- Wall round a drone's electronics bay, between two plates 51 mm apart. It keeps them from shearing and lets heat out.
- Datum: frame centre on the lower plate, nose toward -y. Plate edges at 96 mm, but the upper plate's sides reach 108 mm within y = ±51. On the diagonals both plates run out past the hinge blocks in lobes 54 mm wide.
- M3 screws from above: (±89, ±52), (0, 89), (±52, 89). From below: (±89, ±52), (±26, 89).
- Leg braces inside reach x = ±92.5 over y = ±19.5.
- Hinge blocks on the diagonals: rear faces 121 mm out, each with a lead window 34 x 44 mm at mid-height.
- Nose cover: 128 mm wide, slides in from the front; rear edge at y = -85.2.
- Battery plug: body 22.4 x 11.2 mm, centred at (0, 7 mm high); flange against the rear wall's inside at y = 91, two M3 screws 32 mm apart. The wall takes the push of plugging in. The plug is fitted first.
- Hot sun, dry weather. 120 a year.

Braces at 92.5 mm and plate edges at 96 mm leave little room, so the side walls are 1.3 mm thick with their outer faces at 94 mm. ASA stands the heat of a sunlit bay better than PLA, and filament printing needs no mould. ABS takes the heat as well and prints much alike, but sunlight makes it brittle, and these thin walls stand in it.

It prints standing on its upper edge. The plug's notch, open at the bottom so that the body can come down over the plug, then needs no bridge. The lead windows narrow to 10 mm at their lower edge, which leaves a short bridge, and the bosses have 45 degree backs.

The lowest 14 mm of the rear wall are 3 mm thick between the two lower bosses, to take the plug's push. At the front, two cheeks guide the nose cover onto ledges. Sixteen upright slots, 4 x 20 mm, cool the bay through the side walls. Thirteen bosses take brass inserts.

The part in CadQuery (millimetres):

```python
"""Centre body, printed in ASA, as sunlight makes ABS brittle."""

from math import cos, radians, sin, sqrt
import cadquery as cq

GEAR_H = 240                        # floor to the underside of the bottom plate
PLATE_T = 1.5
BAY_H = 51                          # between the plates
ARM_ANGLES = (45, 135, 225, 315)    # the nose points to -y
Z_BAY = GEAR_H + PLATE_T
M3_CLEAR = 3.4
M3_INSERT_D = 4                     # heat-set brass inserts
INSERT_HOLE = 5.6                   # depth for an insert 4 long
PLAY = 0.3                          # between printed faces that pass each other
HINGE_R = 157                       # centre of the frame to the hinge face
BLOCK_L = 36
BLOCK_WINDOW = (34, 44)
ROW_AT, ROW_PITCH = 89, 52          # three screws along each side
BODY_SIZE, BODY_HALF, BODY_WALL, BODY_CORNER_R = 200, 94, 1.3, 3
BODY_CORNER = HINGE_R - BLOCK_L - 0.2
BODY_NECK = (BODY_SIZE / 2 + BODY_CORNER_R * (sqrt(2) - 1)) * sqrt(2) - BODY_CORNER
BOSS_D = 7.6
BOSS_H = 8.5
BODY_WINDOW, BODY_BRIDGE = BLOCK_WINDOW, 10   # lead way into each block, and its narrow lower edge
VENT_SLOTS, VENT_PITCH, VENT_SLOT, VENT_Y = 4, 8, (4, 20), 34   # two groups in each side wall
NOSE_W = 128
NOSE_BACK = ROW_AT - BOSS_D / 2
NOSE_STOP_W = 3
PLUG_Z = Z_BAY + 7
PLUG_BODY = (22.4, 11.2, 18)
PLUG_SCREWS = 32
PLUG_WALL, PLUG_BOSS_X = 3, 26      # the wall that takes the push of plugging in, and its two screws into the bottom plate
PLUG_CORNER = 3


def turned(x, y, angle):
    a = radians(angle)
    return x * cos(a) - y * sin(a), x * sin(a) + y * cos(a)


ROW = (-ROW_PITCH, 0, ROW_PITCH)
BODY_BOSSES = [(a, y) for a in (0, 90, 180) for y in ROW if y or a == 90]   # the middle screw of each side goes into a leg's brace
BODY_SCREWS_TOP = [turned(ROW_AT, y, a) for a, y in BODY_BOSSES]
FLOOR_BOSSES = [(a, side * y) for a, y in ((0, ROW_PITCH), (90, PLUG_BOSS_X), (180, ROW_PITCH)) for side in (-1, 1)]   # each wall is a shear web between the plates
BODY_SCREWS_BOTTOM = [turned(ROW_AT, y, a) for a, y in FLOOR_BOSSES]


def body_outline(inset):
    """Plan of the centre body: a square whose corners reach out to the hinge blocks."""
    half, corner, neck = BODY_HALF - inset, BODY_CORNER - inset, BODY_NECK - inset
    root = half * sqrt(2) - neck
    arm = [(root, -neck), (corner, -neck), (corner, neck), (root, neck)]
    points = [turned(x, y, angle) for angle in ARM_ANGLES for x, y in arm]
    return cq.Workplane().polyline(points).close().extrude(BAY_H).edges("|Z").fillet(BODY_CORNER_R - inset)


def wall_boss():
    """An insert boss about the z axis, from z = 0 up, tied to a wall at +x. Its back slopes at 45 degrees to print without support."""
    reach = BODY_HALF - ROW_AT - BODY_WALL / 2
    boss_top = BOSS_H + reach + BOSS_D / 2
    profile = [(-BOSS_D / 2, 0), (reach, 0), (reach, BOSS_H + reach), (-BOSS_D / 2, BOSS_H - BOSS_D / 2)]
    return (
        cq.Workplane().circle(BOSS_D / 2).extrude(boss_top)
        .union(cq.Workplane().center(reach / 2, 0).rect(reach, BOSS_D).extrude(boss_top))
        .intersect(cq.Workplane("XZ", origin=(0, BOSS_D, 0)).polyline(profile).close().extrude(2 * BOSS_D))
    )


boss, outer, inner = wall_boss(), body_outline(0), body_outline(BODY_WALL)
width, height = BODY_WINDOW

# The nose cover closes the front
nose_gap = cq.Workplane().center(0, -BODY_HALF).rect(NOSE_W + 2 * PLAY, 2 * BOSS_D).extrude(BAY_H)
body = outer.cut(inner).cut(nose_gap)

# A cheek on each side guides the nose onto its ledge
cheek, ledge = NOSE_W / 2 + PLAY, NOSE_W / 2 - NOSE_STOP_W
guide = [(cheek, -BODY_HALF - BODY_WALL), (cheek + BODY_WALL, -BODY_HALF - 2 * BODY_WALL), (cheek + BODY_WALL, BODY_WALL - NOSE_BACK),
         (ledge, BODY_WALL - NOSE_BACK), (ledge, -NOSE_BACK), (cheek, -NOSE_BACK)]
for side in (-1, 1):
    body = body.union(cq.Workplane().polyline([(side * x, y) for x, y in guide]).close().extrude(BAY_H))

top_boss = boss.rotate((0, 0, 0), (1, 0, 0), 180)
for a, y in BODY_BOSSES:
    body = body.union(top_boss.translate((ROW_AT, y, BAY_H)).rotate((0, 0, 0), (0, 0, 1), a))
for a, y in FLOOR_BOSSES:
    body = body.union(boss.translate((ROW_AT, y, 0)).rotate((0, 0, 0), (0, 0, 1), a))

# The rear wall is thicker round the plug, from boss to boss
inside, pad_h = BODY_HALF - PLUG_WALL, 2 * (PLUG_Z - Z_BAY)
body = body.union(
    cq.Workplane("YZ", origin=(-PLUG_BOSS_X, 0, 0))
    .polyline([(inside, 0), (BODY_HALF, 0), (BODY_HALF, pad_h + PLUG_WALL), (inside, pad_h)]).close()
    .extrude(2 * PLUG_BOSS_X)
)

body = body.cut(
    cq.Workplane(origin=(0, 0, BAY_H)).pushPoints(BODY_SCREWS_TOP).circle(M3_INSERT_D / 2).extrude(-INSERT_HOLE)
)
body = body.cut(
    cq.Workplane().pushPoints(BODY_SCREWS_BOTTOM).circle(M3_INSERT_D / 2).extrude(INSERT_HOLE)
)

# Lead ways into the hinge blocks, tapered below to print upside down without support
half = [(BODY_BRIDGE / 2, -height / 2), (width / 2, (width - BODY_BRIDGE - height) / 2), (width / 2, height / 2)]
window = (
    cq.Workplane("YZ", origin=(BODY_CORNER - 2 * BODY_WALL, 0, BAY_H / 2))
    .polyline(half + [(-x, y) for x, y in reversed(half)]).close()
    .extrude(4 * BODY_WALL)
    .edges("|X").fillet(BODY_CORNER_R)
)
for angle in ARM_ANGLES:
    body = body.cut(window.rotate((0, 0, 0), (0, 0, 1), angle))

# Cooling slots in both side walls
for y in (-VENT_Y, VENT_Y):
    body = body.cut(
        cq.Workplane("YZ", origin=(-BODY_SIZE, y, BAY_H / 2))
        .rarray(VENT_PITCH, 1, VENT_SLOTS, 1)
        .slot2D(VENT_SLOT[1], VENT_SLOT[0], 90)
        .extrude(2 * BODY_SIZE)
    )

# XT90 panel cut-out in the rear wall, closed below by the bottom plate
plug_origin = (0, BODY_HALF, PLUG_Z - Z_BAY)
cut_out = (
    cq.Workplane("XZ", origin=plug_origin)
    .center(0, PLUG_BODY[1] / 2 + PLAY - BAY_H / 2)
    .rect(PLUG_BODY[0] + 2 * PLAY, BAY_H)
    .extrude(PLUG_WALL)
    .edges("|Y").chamfer(PLUG_CORNER)
)
plug_holes = (
    cq.Workplane("XZ", origin=plug_origin)
    .rarray(PLUG_SCREWS, 1, 2, 1)
    .circle(M3_CLEAR / 2)
    .extrude(PLUG_WALL)
)
body = body.cut(cut_out).cut(plug_holes)

result = body
```
